- Seal the joint between a spray manifold and the outside of a round stainless bowl, in a machine that rinses wafers.
- The manifold's underside is 256 x 26 mm and hollowed to a radius of 194.1 mm. The bowl's outside has a radius of 192.5 mm. Clamped, they stand 1.6 mm apart.
- Nine nozzles with 9.7 mm threads cross the joint in a row, 26.7 mm apart, the middle one at the manifold's centre. The bowl's holes for them are 11 mm.
- Three clamps reach over the manifold; their studs stand beside it.
- The manifold is plastic and grows as it warms: the outermost nozzles shift by about 0.6 mm against the bowl.
- Ultrapure water, at up to 2.8 bar if it seeps along a nozzle's thread; bowl at 60 °C. Nothing may leak out or shed particles.
- 200 machines a year, one gasket each.

The joint is curved and moves a little, so it wants a soft, flat gasket that follows both faces. Silicone sheet stays elastic at 60 °C and yields sideways when the manifold grows by 0.6 mm.

- **Thickness:** 2 mm. In a gap of 1.6 mm it is squeezed by 0.4 / 2 = 20 %.
- **Flat, not moulded:** across its 26 mm width the bowl curves by only 13² / (2 × 192.5) = 0.4 mm, which the sheet takes up by bending. That saves a mould.
- **Outline:** 256 x 26 mm, the whole face of the manifold, with 3 mm corner radii. Beside each hole (26 - 15) / 2 = 5.5 mm are left to seal.
- **Holes:** nine of 15 mm. Holes of 11 mm, as in the bowl, would clear the threads by 0.6 mm, but only while the gasket is loose. Rubber keeps its volume, so once clamped, the 7.5 mm beside each hole would spread to 7.5 / 0.8 = 9.4 mm, about 0.9 mm to either side, and the nozzles' threads would scrape the rubber as they are screwed through. Holes of 15 mm clear the threads by (15 - 9.7) / 2 = 2.65 mm. Most rubber lies between two holes: its 26.7 - 15 = 11.7 mm spread to 11.7 / 0.8 = 14.6 mm, about 1.5 mm into each hole. Over 1 mm is left, more than the 0.6 mm by which the outermost nozzles shift. The clamps' studs pass outside, so there are no other holes to seal.

A knife plotter cuts outline and holes in one go and needs no die. A laser would burn the silicone's edges to fine silica dust, which must not get into the bowl.

The part in OpenSCAD (millimetres):

```openscad
// Rinse gasket.

$fn = 96;

NOZZLE_PITCH = 26.7;
NOZZLE_N = 9;
NOZZLES = [for (i = [0 : NOZZLE_N - 1]) (i - floor(NOZZLE_N / 2)) * NOZZLE_PITCH];
NOZZLE_HOLE = 15;  // wider than the bowl's 11, as the clamped rubber spreads into it
MANIFOLD_W = 26;
RINSE_L = 256;
GASKET_T = 2;
MANIFOLD_CORNER = 3;
eps = 0.01;

module block(w, h, z0, z1, radius = 0) {
    translate([0, 0, z0])
        linear_extrude(z1 - z0)
            offset(r = radius)
                square([w - 2 * radius, h - 2 * radius], center = true);
}

module bore(d, z0, z1, places = [[0, 0]]) {
    for (p = places)
        translate([p[0], p[1], z0 - eps])
            cylinder(d = d, h = z1 - z0 + 2 * eps);
}

difference() {
    block(RINSE_L, MANIFOLD_W, -GASKET_T, 0, radius = MANIFOLD_CORNER);
    bore(NOZZLE_HOLE, -GASKET_T, 0, [for (u = NOZZLES) [u, 0]]);
}
```
